Between a fixed servo bracket and the arm that turns in front of it there is an open gap, where wires and grit could get in. Design a ring that fills it and stands still. Thirteen are needed a year, one for each servo of a walking robot.

Measured from the bracket's front face, the servo's gear tower, 11.6 mm across and moulded in glass-filled nylon, stands 3 mm high. Beside it, 6.64 mm off the axis, stands a round gear cover, 5.6 mm across and as high. The arm's face is at 4 mm, and tolerances can take up to 0.45 mm from that gap. A screw head on that face, 2.4 mm across and 0.96 mm high, circles the axis at 8.74 mm; keep clear of it. The bracket is 16 mm wide; do not stand out past it.

The ring must go on by hand after the servo is in, with nothing more to fasten it. It must not drag on the arm in normal running, but may stop it when a knock tilts it.

Nothing may drag, so length comes first: 3.5 mm leaves 0.5 mm to the arm, just over the worst tolerance sum of 0.45.

The ring holds itself by springing over the tower. Its bore is 11.4 mm on an 11.6 mm tower, and a 6.2 mm slit lets it open. The slit also makes room for the gear cover, with 0.3 mm a side. About 290 degrees of ring remain, well over half, so it cannot slip off sideways.

Acetal is springy and slides well if a knock brings the arm down on it, after about 4 degrees of tilt. The ring is turned and bored from rod, and the slit is milled last, while the ring is still stiff enough to hold.

The wall is 1.5 mm, which makes 14.4 mm outside, within the bracket's width. The screw head on the arm reaches down past the ring's top and comes within 7.54 mm of the axis; the ring, sprung open to about 14.6 mm, reaches 7.3 mm and clears it by about 0.24 mm. A 0.3 mm chamfer leads the bore onto the tower. Two flats 14 mm apart and a 1.5 mm cross hole complete it.

The model, in CadQuery:

```python
"""Hub. As it is before it is sprung over the servo's tower. The face that lies on the bracket is on z = 0, the slit toward -x."""

import cadquery as cq

WALL = 3
LEAD_IN = 0.3
ARM_Z = 10  # the arm's outer face, from the bracket's back, which lies WALL behind its front face
ARM_INNER = ARM_Z - WALL
TOWER_D = 11.6
GEAR_COVER_D = 5.6
TOWER_PLAY = 0.3  # a side: tower and gear cover pass through the bracket without touching it
KEYHOLE_SLOT = GEAR_COVER_D + 2 * TOWER_PLAY
HUB_BORE, HUB_WALL = TOWER_D - 0.2, 1.5  # the hub is a slit ring that springs over the tower and stands still; the gear cover lies in its slit
HUB_D, HUB_FLATS, HUB_CROSS_HOLE = HUB_BORE + 2 * HUB_WALL, 14, 1.5
HUB_PLAY = 0.5  # to the arm, which meets it only when a knock tilts it; at worst the arm's wall takes 0.15 of this, the servo 0.1, and horn, pocket, bracket and hub 0.05 each
HUB_L = ARM_INNER - HUB_PLAY - WALL
ON = (True, True, False)

hub = (
    cq.Workplane("XY")
    .circle(HUB_D / 2)
    .circle(HUB_BORE / 2)
    .extrude(HUB_L)
    .faces("<Z")
    .edges(cq.selectors.RadiusNthSelector(0))
    .chamfer(LEAD_IN)
    .faces(">Z")
    .edges(cq.selectors.RadiusNthSelector(-1))
    .chamfer(LEAD_IN)
)
flats = cq.Workplane("XY").box(2 * HUB_D, HUB_FLATS, HUB_L, centered=ON)
slit = cq.Workplane("XY", origin=(-HUB_D / 2, 0, 0)).box(HUB_D, KEYHOLE_SLOT, HUB_L, centered=ON)
cross_hole = cq.Workplane("XZ", origin=(0, 0, HUB_L / 2)).circle(HUB_CROSS_HOLE / 2).extrude(HUB_D, both=True)

result = hub.intersect(flats).cut(slit).cut(cross_hole)
```
